- Drives the nylon nut of a micro linear servo; 13,000 rpm, 3.6 N thrust either way, 0.7 mN·m.
- Datum: the ball bearing's face toward the nut. "In" means toward the gear.
- Bearing: 1.0 mm bore, 1.0 mm wide, inner ring 1.6 mm outside. It alone locates the screw lengthwise.
- Just outside it, a pressed-on retainer with a 0.85 mm bore, 1.6 mm deep.
- Nut: M1.4 x 0.3, core hole 1.1 mm, sweeping from 1.5 to 14.8 mm in.
- Plain bearing: 1.0 mm hole in nylon, 15.15 to 16.3 mm in.
- Gear: 0.83 mm bore from 16.7 to 17.7 mm in, then a 0.7 mm hole.
- The screw enters from the bearing end, gear end first, through the nut and the plain hole. The passage beside the bearing is 2.0 mm wide.
- 100,000 a year.

Everything at the gear end must pass the nut's 1.1 mm core and the 1.0 mm hole, so the diameters step down that way: 1.4 mm thread, 0.97 mm journal, 0.92 mm knurl and a 0.65 mm tip.

At 100,000 a year I cold-head it from C260 brass wire, which forms well, then roll the thread and knurls and grind the bearing seats. The 1.2 mm blank rolls up to the M1.4 thread. 

A 1.6 mm collar, 0.4 mm long, is upset beside the bearing. It matches the inner ring and passes the 2.0 mm opening. The second knurl beyond the bearing holds the retainer.

The journal runs 0.35 mm past the plain hole's end toward the nut, so the thread stays out of it and the ball bearing alone locates the screw. The whole part is 20.55 mm long.

CAD program (CadQuery, mm):

```python
"""Lead screw, standing on its gear end at z = 0, with the brief's datum, the bearing's face, at z = 18.15.

The X values below count from the plain hole's gear end toward the bearing, whose face is at 16.3.
"""

import cadquery as cq

GEAR_X = -1.6
HUB_L = 1.2
GEAR_BORE_L = 1.0
SCREW_D = 1.4
SCREW_X0, PILOT_TIP_D, PIP_D, PIP_L = -1.85, 0.65, 0.4, 0.2
SCREW_X1, BLANK_D, STEP_L, POINT = 18.7, 1.2, 0.2, 0.12
JOURNAL_D, JOURNAL_X1, THREAD_X0, THREAD_X1 = 0.97, 1.5, 1.75, 15.35  # the journal runs on past the plain hole, so the ball bearing alone locates the screw
COLLAR_D, COLLAR_L = 1.6, 0.4  # the shoulder for the bearing's inner ring
KNURL_D = 0.92
BEARING_X, BEARING_W = 16.3, 1.0
BEARING_BORE = 1.0


def turned(*outline):
    """A half section through (radius, height) points, revolved about Z."""
    return cq.Workplane("XZ").polyline(outline).close().revolve(360, (0, 0), (0, 1))


# thread and knurls are drawn plain, at their crests
seat, hub, ring = GEAR_X + HUB_L - GEAR_BORE_L, GEAR_X + HUB_L, BEARING_X + BEARING_W
tip = [(0, SCREW_X0), (PIP_D, SCREW_X0), (PILOT_TIP_D, SCREW_X0 + PIP_L), (PILOT_TIP_D, seat)]
gear_seat = [(KNURL_D - POINT, seat), (KNURL_D, seat + POINT), (KNURL_D, hub - STEP_L)]
journal = [(JOURNAL_D, hub), (JOURNAL_D, JOURNAL_X1)]
thread = [(BLANK_D, THREAD_X0), (SCREW_D, THREAD_X0 + STEP_L), (SCREW_D, THREAD_X1 - STEP_L), (BLANK_D, THREAD_X1)]
collar = [(BLANK_D, BEARING_X - COLLAR_L), (COLLAR_D, BEARING_X - COLLAR_L), (COLLAR_D, BEARING_X)]
bearing_seat = [(BEARING_BORE, BEARING_X), (BEARING_BORE, ring - STEP_L)]
retainer_seat = [(KNURL_D, ring), (KNURL_D, SCREW_X1 - POINT), (KNURL_D - 2 * POINT, SCREW_X1), (0, SCREW_X1)]
screw = turned(*[(diameter / 2, x - SCREW_X0) for diameter, x in tip + gear_seat + journal + thread + collar + bearing_seat + retainer_seat])

result = screw
```
